This part holds a small drone's tailplane, fin and tail cone on the end of its removable boom, a 30 mm tube. From the centre of the boom's rear end (y aft, z up) a vertical M4 lock screw crosses the boom at y −67; the tailplane has a 10 mm through-spar at y −50 and a 6 mm elevator shaft in 8 mm bushes at y 68, both at z 31, and 0.3 mm skins, 18 mm across their outsides, from 17 mm each side; the fin has a 10 mm upright spar at y 129 and skins from z 45 up; the tail cone plugs in at y 153, z 4 with a 14 mm spigot. Behind the boom's end sit a 22 × 9 × 10 mm socket in a 27 × 14 mm soft collar and two 3 mm guide pins at x 3.5, z ±10, and leads go on to both surfaces and, up the fin at y 139, to a satellite receiver on its top. A landing loads the tail with 125 N at y 75, the fin twists it with 3 N·m, and 30 are made a year.

Tailplane, fin and boom must stay square to each other, so I put all their seats in one PA12 powder print instead of joining brackets.

The boom enters a sleeve 100 mm long with a 2 mm wall. About the sleeve's middle, 125 N has a lever of 125 mm: 15.6 N·m, or 6 × 15,600 / (30 × 100²) = 0.31 MPa at the bore's ends. The load itself adds 125 / (30 × 100) = 0.04 MPa, so the rear end bears 0.35 MPa, or about 0.6 MPa where the 12 mm slot in the bore's top leaves 18 mm of its width: little for PA12. The lock screw stops twist; 3 N·m across the 30 mm tube is 100 N at each hole.

A ridge on the sleeve carries a centre section with the tailplane's own profile. Spigots 6 mm long enter the skins on both sides and on the fin, so each skin has a ledge to bond to, while the carbon spars pass through or into 10.3 mm bores and take the bending.

Behind the boom the body is a hollow, tapering oval with a 14.2 mm hole for the cone. Slots through ridge and centre section let the leads up, save mass and let the loose powder out.

The model, in build123d:

```python
"""Tail saddle, drawn in the aircraft's coordinates: the centre of the boom's rear end lies at (0, 1727, 177), with y aft and z up."""

from build123d import *

GLUE = 0.1  # bond line
BOND, SLIDE = 0.3, 0.4  # on the diameter of a cut or printed hole: for a bonded tube, and for one that is pulled out
TAIL_SKIN = 0.3
SPIGOT = 6
PLUG_L, PLUG_W, PLUG_H = 22, 9, 10  # keyed connector at each field joint
BOOM_Z = 177
BOOM_D = 30
BOOM_Y = (782, 1727)
BOOM_LOCK_Y = 845
TAIL_LOCK_Y = 1660
GUIDES = (((-3.5, 10), (3.5, 10)), ((3.5, -10), (3.5, 10)))  # two pins key each end of the boom, before its plug mates and only at that end
GUIDE_D = 3
GUIDE_IN = 8
COLLAR, LEDGE = (27, 14, 5), 1.9  # the boom's sockets float in foam
LOCK_HEAD, LOCK_NUT = 19, 22  # a lock screw's seat and its insert, from the boom's axis
TAIL_Z, ELEVATOR_Y, RUDDER_Y = 208, 1795, 1905
TAIL_T = 9
HINGE_R = 5.5
TAIL_WALL = -6.8
TAIL_FLAT = -53
TAIL_NOSE = 31
TAIL_CORNER = 1.6
TAIL_EDGE = 0.6
TAILPLANE = dict(x=(17, 312), lead=(-167, -137), trail=(61, 44), spar=-118, servo=54)
FIN = dict(x=(222, 485), lead=(-164, -96), trail=(52, 64), spar=-49, servo=275)
RUDDER_Z = (200.5, 497)
TAIL_SPAR_D = 10
FIN_SPAR = (200, 494)
BUSH = (8, 6, 12, 1)
SLEEVE = [(1627, 17, 160, 194), (1815, 17, 160, 194)]  # station, half width, bottom, top
TAIL_BODY = [(1815, 17, 160, 194), (1845, 15.5, 162, 195), (1880, 12, 168, 197), (1920, 7.5, 179, 198.5), (1958, 1.5, 193, 199)]
CONE_Y = 1880
FIN_LEAD = -39  # the way up for the receiver's lead
LEFT_TAIL = Pos(0, ELEVATOR_Y, TAIL_Z)
RIGHT_TAIL = LEFT_TAIL * Rot(0, 180, 0)
UPRIGHT = Pos(0, RUDDER_Y, 0) * Rot(0, -90, 0)
SIDES = (1, -1)


def slab(x0, x1, y0, y1, z0, z1):
    return Solid.make_box(x1 - x0, y1 - y0, z1 - z0, Plane((x0, y0, z0)))


def bar(d, start, end):
    way = Vector(end) - Vector(start)
    return Solid.make_cylinder(d / 2, way.length, Plane(start, z_dir=way))


def along_x(d, x0, x1, y=0, z=0):
    return bar(d, (x0, y, z), (x1, y, z))


def cut(*shapes):
    for shape in shapes:
        add(shape, mode=Mode.SUBTRACT)


def facing(at, way, across=None):
    """A place whose z axis points along way."""
    return Plane(at, x_dir=across, z_dir=way).location


def closed(*edges):
    """The edges in a ring, with straight lines across the gaps between them."""
    ring = []
    for edge, after in zip(edges, [*edges[1:], edges[0]]):
        ring.append(edge)
        if (edge @ 1 - after @ 0).length > 1e-5:
            ring.append(Edge.make_line(edge @ 1, after @ 0))
    return Wire(ring)


def rounded(width, height, radius, at=(0, 0)):
    """A flat outline with round corners."""
    face = Face.make_rect(width, height, Plane((*at, 0)))
    return face.fillet_2d(radius, face.vertices())


def through(outline, plane=Plane.XY, reach=200):
    return Solid.extrude(plane.offset(-reach) * outline, plane.z_dir * 2 * reach)


def band(there, back):
    """The outline between two lines that run the same way."""
    return closed(*there, *(edge.reversed(reconstruct=True) for edge in back[::-1]))


BOOM_PLUGS = [facing((0, y, BOOM_Z), (0, s, 0), (1, 0, 0)) for y, s in zip(BOOM_Y, SIDES)]  # z points into the boom


def socket_seat(end):
    """Beyond the boom's front (0) or rear end (1): room for the socket in its collar, a way for its leads, and holes for the guide pins."""
    rooms = [Solid.extrude(rounded(COLLAR[0] + 2 * GLUE, COLLAR[1] + 2 * GLUE, 3), (0, 0, -PLUG_H)), Solid.extrude(rounded(PLUG_L - 4, PLUG_W - 3, 2), (0, 0, -PLUG_H - LEDGE - 1))]
    return [BOOM_PLUGS[end] * room for room in (*rooms, *(bar(GUIDE_D + 2 * GLUE, (*at, -GUIDE_IN), (*at, 0)) for at in GUIDES[end]))]


BOOM_LOCKS = [Pos(0, BOOM_LOCK_Y, BOOM_Z) * Rot(0, 90, 0), Pos(0, TAIL_LOCK_Y, BOOM_Z)]


def lock_bores(place):
    """For an M4 screw that crosses the boom into an insert on the far side."""
    return [place * bar(d, (0, 0, a), (0, 0, b)) for d, a, b in ((8.2, -40, -LOCK_HEAD), (4.3, -40, 40), (5, LOCK_NUT - 6, 40), (8, LOCK_NUT, 40))]


def tapered(panel, key, x):
    (x0, x1), (a, b) = panel["x"], panel[key]
    return a + (b - a) * (x - x0) / (x1 - x0)


def tail_flank(panel, x, side, inset=0, trail=None, lead=None, share=1):
    """One side of a tail section at x: as far as the wall ahead of the hinge, or on to a trailing edge."""
    lead = (tapered(panel, "lead", x) if lead is None else lead) + inset
    nose, t, wall = TAIL_NOSE - inset, TAIL_T * share - inset, TAIL_WALL - (0 if trail else inset)
    heel, flat = (HINGE_R + 0.3) * share - inset, max(TAIL_FLAT, lead + nose + 2)
    knee, r = Vector(flat + 0.35 * (wall - flat), t), 0 if trail else 1.1 * (TAIL_CORNER - inset)
    corner = Vector(wall, heel) + (knee - Vector(wall, heel)).normalized() * r
    curves = [[(lead, 0), (lead, 0.55 * t), (lead + 0.45 * nose, t), (lead + nose, t)], [(lead + nose, t), (flat, t)], [(flat, t), (knee.X, t), (corner.X, corner.Y)]]
    curves += [[(wall, heel), (trail, TAIL_EDGE)]] if trail else [[(corner.X, corner.Y), (wall, heel), (wall, heel - r)], [(wall, heel - r), (wall, 0)]]
    return [(Edge.make_bezier if len(poles) > 2 else Edge.make_line)(*[(y, z * side) for y, z in poles]) for poles in curves]


def tail_foil(panel, x, *sizes):
    return band(*(tail_flank(panel, x, side, *sizes) for side in SIDES))


def spigot(panel, x0, x1):
    """Enters the skins between x0 and x1."""
    return Solid.extrude(Plane.YZ.offset(x0) * Face(tail_foil(panel, x1, TAIL_SKIN + GLUE)), (x1 - x0, 0, 0))


def tail_tube(rows, inset=0):
    ellipse = lambda y, w, z0, z1: Plane((0, y, (z0 + z1) / 2), (0, 0, -1), (0, 1, 0)) * Wire([Edge.make_ellipse((z1 - z0) / 2 - inset + 0.001, w - inset)])
    return Solid.make_loft([ellipse(*row) for row in rows])


hub, root, y0 = TAILPLANE["x"][0], FIN["x"][0], SLEEVE[0][0]
with BuildPart() as saddle:
    add(bar(2 * SLEEVE[0][1] + 0.4, (0, y0, BOOM_Z), (0, SLEEVE[1][0] + 1, BOOM_Z)))
    add([tail_tube(TAIL_BODY) & slab(-50, 50, 0, CONE_Y, 0, 300), BOOM_LOCKS[1] * bar(10, (0, 0, -LOCK_HEAD), (0, 0, 0))])
    add(LEFT_TAIL * Solid.extrude(Plane.YZ.offset(-hub) * Face(tail_foil(TAILPLANE, hub, 0, TAILPLANE["trail"][0])), (2 * hub, 0, 0)))
    add([place * spigot(TAILPLANE, hub, hub + SPIGOT) for place in (LEFT_TAIL, RIGHT_TAIL)])
    extrude(Plane.XY.offset(BOOM_Z + 10) * rounded(15, CONE_Y - y0 - 12, 7, (0, (y0 + CONE_Y) / 2 + 4)), amount=TAIL_Z - BOOM_Z - 10, dir=(0, 0, 1))  # ridge on top of the sleeve
    add(UPRIGHT * Solid.extrude(Plane.YZ.offset(RUDDER_Z[0]) * Face(tail_foil(FIN, root)), (root - RUDDER_Z[0], 0, 0)))
    add(UPRIGHT * spigot(FIN, root, root + SPIGOT))
    cut(bar(BOOM_D + SLIDE, (0, y0 - 1, BOOM_Z), (0, BOOM_Y[1], BOOM_Z)), *socket_seat(1))
    cut(bar(BOOM_D + SLIDE, (0, BOOM_Y[1] + PLUG_H + LEDGE, BOOM_Z), (0, SLEEVE[1][0], BOOM_Z)), tail_tube(TAIL_BODY[:3], 2) & slab(-50, 50, 0, CONE_Y - 12, 0, 300))
    cut(bar(14.2, (0, CONE_Y - 20, 181), (0, CONE_Y, 181)))  # the cone's spigot
    cut(LEFT_TAIL * along_x(TAIL_SPAR_D + BOND, -50, 50, TAILPLANE["spar"]), LEFT_TAIL * along_x(BUSH[0], -50, 50))
    cut(*(LEFT_TAIL * through(rounded(b - a, high, 3, ((a + b) / 2, 0)), Plane.YZ) for a, b, high in ((-110, -38, 13.6), (-36, -12, 8.4), (-152, -126, 11))))
    cut(*(through(rounded(12, b - a, 4, (0, (a + b) / 2)), Plane.XY.offset((BOOM_Z + top) / 2), (top - BOOM_Z) / 2) for a, b, top in ((1668, 1724, TAIL_Z - 7), (1686, 1724, TAIL_Z), (1740, 1786, TAIL_Z), (1803, 1848, root + 20))))
    cut(*(UPRIGHT * through(rounded(length, width, 3, (y, 0)), Plane.YZ.offset(root + SPIGOT), depth) for length, width, y, depth in ((34, 11.5, -126, 9), (24, 8, -22, 24))))
    cut(UPRIGHT * along_x(TAIL_SPAR_D + BOND, FIN_SPAR[0], 300, FIN["spar"]), UPRIGHT * along_x(6, 184, 300, FIN_LEAD))
    cut(*lock_bores(BOOM_LOCKS[1]))

result = saddle.part
```
